Sawing plastic pipe fills a machine's housing with fine, static-charged dust. The housing's door needs a seal that keeps it in.

- The seal is glued to the flat floor of a steel rebate, which is 318 × 578 mm between its sides. A bend takes up the outer 2 mm of the floor. The floor's own opening is 286 × 546 mm.
- The door has a folded edge, 2 mm thick, 312 × 572 mm outside and welded shut at the corners, which meets the seal all round. With the door shut, 2.7 mm is left between this edge and the floor.
- The seal is also the door's stop. One hand must be able to shut the door.
- It has to keep out neither water nor pressure.
- The door is opened for changes of pipe size and blade.
- 60 machines a year need one each.

Dust would find its way through joints at the corners, so the seal is a single ring, cut from foam sheet, not four strips.

The foam is 4 mm thick. The shut door leaves 2.7 mm, so its edge sinks in by 1.3 mm, a third of the thickness. That makes contact all round even if door and floor are slightly uneven. Open-cell foam gives way easily because its air can escape, which keeps the door light to shut. Closed cells would be needed against water or pressure.

The ring measures 314 × 574 mm outside and is 12 mm wide. It thus starts where the rebate's bend ends, lies wholly on the flat, and stays 2 mm back from the floor's opening. The door's edge, 312 × 572 mm, lands just inside its outer border. The ring's inner corners are rounded to 6 mm.

The model, in build123d:

```python
"""Door seal."""

from build123d import *

DOOR_W = 312
DOOR_H = 572
DOOR_T = 2
DOOR_GAP = 3
DOORWAY = (DOOR_W + 2 * DOOR_GAP, DOOR_H + 2 * DOOR_GAP)
DOOR_SEAL_T = 4
DOOR_SEAL_W = 12
CUT = Mode.SUBTRACT
CENTRE = [(0, 0)]


def pad(w, h, z0, z1, at=CENTRE, on=Plane.XY, r=0, mode=Mode.ADD):
    """Rectangles with corner radius r, from z0 to z1 over a plane."""
    with BuildSketch(on.offset(z0)) as section:
        with Locations(*at):
            RectangleRounded(w, h, r) if r else Rectangle(w, h)
    extrude(section.sketch, z1 - z0, dir=on.z_dir, mode=mode)


with BuildPart() as seal:  # open-cell foam against dust; the door's lips sink a third into it
    w, h = (size - 2 * DOOR_T for size in DOORWAY)
    pad(w, h, 0, DOOR_SEAL_T)
    pad(w - 2 * DOOR_SEAL_W, h - 2 * DOOR_SEAL_W, 0, DOOR_SEAL_T, r=6, mode=CUT)

result = seal.part
```
